- Job: fair the front of a drone's fuselage into its open engine bay and cover the edge of the firewall.
- Datum: the thrust line at the firewall's front face.
- Fuselage outline there: a rounded oval 168 mm wide, reaching 72 mm up and 86 mm down. The firewall's edge lies 1.6 mm inside it.
- Engine: held on four 14 mm posts on a 70 by 70 mm square about the datum; its lugs begin 37 mm ahead. A fuel fitting, 13 mm across, stands 17 mm to starboard and 46 mm up.
- Two hot silencers, 48 mm in diameter, lie fore and aft. Their axes are 54 mm to each side and 62 mm up, and their rounded rear ends stop 28 mm ahead. Keep at least 12 mm away.
- Load: propeller wash and handling only.
- Environment: sun, rain, petrol.
- 200 a year.

A double-curved ring at 200 a year doesn't repay a mould, so I print it in PA12 from powder, which stands petrol, and paint it with two-part polyurethane against the sun.

The back starts on the fuselage outline and draws in to 76% of it over 26 mm. A flange 9 mm wide and 1.5 mm thick turns inward at the back; 7.4 mm of it lies on the firewall as the bonding face. The side wall is a little over 2 mm at the widest point, enough for a piece that carries only air loads.

The mouth is 116 by 106 mm with 22 mm corners, so engine posts and fuel fitting pass freely. Two slots, 16 by 7 mm, go through the chin. They don't drain it: they end 73 mm below the thrust line, and the hollow behind them reaches down to 84 mm. With the slots alone, rain and petrol dripping from the fuel fitting would stand there over 10 mm deep, close to hot silencers. So a 5 mm drain hole goes through the bottom, on the centre line and 5 mm ahead of the back face, where the hollow is deepest.

Uncut, the ring would come within about 4 mm of the silencers. Two round cuts of 35 mm radius, on the silencers' axes, take it down to 13 mm deep there. That leaves 15 mm straight behind each silencer and about 14 mm at its rounded edge.

The part in build123d (millimetres):

```python
"""Nose ring. Its back face is z = 0, with the origin on the thrust line; z points ahead, y up and x to port."""

import math
from bisect import bisect
from build123d import *

PORT, STARBOARD = SIDES = (1, -1)
HULL = [(160, 84, -86, 72, 0, 2.7, 2.5), (250, 95, -102, 87, 5, 3.1, 3.0), (375, 100, -114, 97, 10, 3.4, 3.2),
        (520, 100, -117, 90, 10, 3.6, 3.2), (700, 88, -101, 76, 10, 4, 3.2), (800, 78, -89, 76, 10, 4, 3.3),
        (900, 68, -76, 71, 10, 4, 3.4), (1100, 48, -53, 59, 12, 4, 3.4), (1300, 31, -32, 48, 14, 4, 3.4),
        (1500, 14, -19, 37, 12, 4, 3.4)]
NOSE_Y = HULL[0][0]
SEAM_DRAFT = 0.06  # the halves lean 3.4 degrees at the seam
PRINT_WALL = 1.5
NOSE_RING = [(0, 1), (10, 0.975), (19, 0.92), (24, 0.84), (26, 0.76)]  # ahead of the firewall, share of its section
NOSE_MOUTH, CHIN_SLOT, HEAT_GAP = (116, 106), (22, -65), 15
CHIN_DRAIN_D, CHIN_DRAIN_Z = 5, 5  # just ahead of the flange, where the hollow is deepest
ENGINE_Y = 80
EXHAUST_X = 54
CAN_Z = 62  # the welded can stands clear of the engine's upper lugs and their standoffs
CAN_D = 48
CAN_L = 72
DOME_L = 16


def sin(angle):
    return math.sin(math.radians(angle))


def cos(angle):
    return math.cos(math.radians(angle))


def blend(rows, s):
    """The row at s, on curves that pass through the given rows and never overshoot them."""
    rates = [[(v - u) / (b[0] - a[0]) for u, v in zip(a, b)] for a, b in zip(rows, rows[1:])]
    slopes = [rates[0], *([2 * p * q / (p + q) if p * q > 0 else 0 for p, q in zip(a, b)] for a, b in zip(rates, rates[1:])), rates[-1]]
    if not rows[0][0] <= s < rows[-1][0]:
        end = 0 if s < rows[0][0] else -1
        return [a + p * (s - rows[end][0]) for a, p in zip(rows[end], slopes[end])]
    k = bisect([r[0] for r in rows], s) - 1
    h = rows[k + 1][0] - rows[k][0]
    t = (s - rows[k][0]) / h
    return [(1 + 2 * t) * (1 - t) ** 2 * a + t * (1 - t) ** 2 * h * p + t * t * (3 - 2 * t) * b + t * t * (t - 1) * h * q
            for a, b, p, q in zip(rows[k], rows[k + 1], slopes[k], slopes[k + 1])]


def curve(points):
    return Edge.make_spline(points, parameters=[float(k) for k in range(len(points))])


UP = (Align.CENTER, Align.CENTER, Align.MIN)


def hull_point(y, turn):
    _, half, keel, crown, mid, above, below = blend(HULL, y)
    c, s = abs(cos(turn)), sin(turn)
    n, high = (above, crown - mid) if s > 0 else (below, mid - keel)
    r = (c ** n + abs(s) ** n) ** (-1 / n)
    return Vector(half * r * c, y, mid + (high - SEAM_DRAFT * half * r * c) * r * s)


def hull_section(y, inset=0, past=None):
    """The outline at y, inset from the skin: whole, or its port half running on past the seam."""
    points = []
    for k in range(-8, 9):
        turn = k * 90 / 8
        along = (hull_point(y, min(turn + 0.5, 90)) - hull_point(y, max(turn - 0.5, -90))).normalized()
        point = hull_point(y, turn) + Vector(-along.Z, 0, along.X) * inset
        points.append(point - along * ((point.X + (past or 0)) / along.X) if abs(k) == 8 else point)
    if past is not None:
        return Wire([curve(points), Edge.make_line(points[-1], points[0])])
    return Wire([curve(points), curve([Vector(-p.X, p.Y, p.Z) for p in reversed(points)])])


def flat_section(y, inset):
    """The fuselage's section at y, laid flat as x and z."""
    return Plane.XZ.offset(-y).to_local_coords(Face(hull_section(y, inset)))


rim = flat_section(NOSE_Y, 0).outer_wire()

def bowl(rows):
    return Solid.make_loft([rim.transform_geometry(Matrix([[f, 0, 0, 0], [0, f, 0, 0], [0, 0, 1, z], [0, 0, 0, 1]])) for z, f in rows])

with BuildPart() as ring:
    add(bowl(NOSE_RING))
    add(bowl([(PRINT_WALL + z * 0.88, f - 0.028) for z, f in NOSE_RING]), mode=Mode.SUBTRACT)
    extrude(flat_section(NOSE_Y, 9), PRINT_WALL + 1, dir=(0, 0, 1), mode=Mode.SUBTRACT)
    with BuildSketch(Plane.XY.offset(5)):
        with Locations((0, 2)):
            RectangleRounded(*NOSE_MOUTH, 22)
        with Locations(*[(s * CHIN_SLOT[0], CHIN_SLOT[1]) for s in SIDES]):
            SlotOverall(16, 7, rotation=90)
    extrude(amount=30, mode=Mode.SUBTRACT)
    with Locations(*[(s * EXHAUST_X, CAN_Z, NOSE_Y - ENGINE_Y - CAN_L / 2 - DOME_L - HEAT_GAP) for s in SIDES]):
        Cylinder(CAN_D / 2 + HEAT_GAP - 4, 30, align=UP, mode=Mode.SUBTRACT)  # keeps clear of the hot silencers
    with Locations(Pos(0, HULL[0][2], CHIN_DRAIN_Z) * Rot(90, 0, 0)):
        Cylinder(CHIN_DRAIN_D / 2, 12, mode=Mode.SUBTRACT)  # drains rain and petrol from the chin

result = ring.part
```
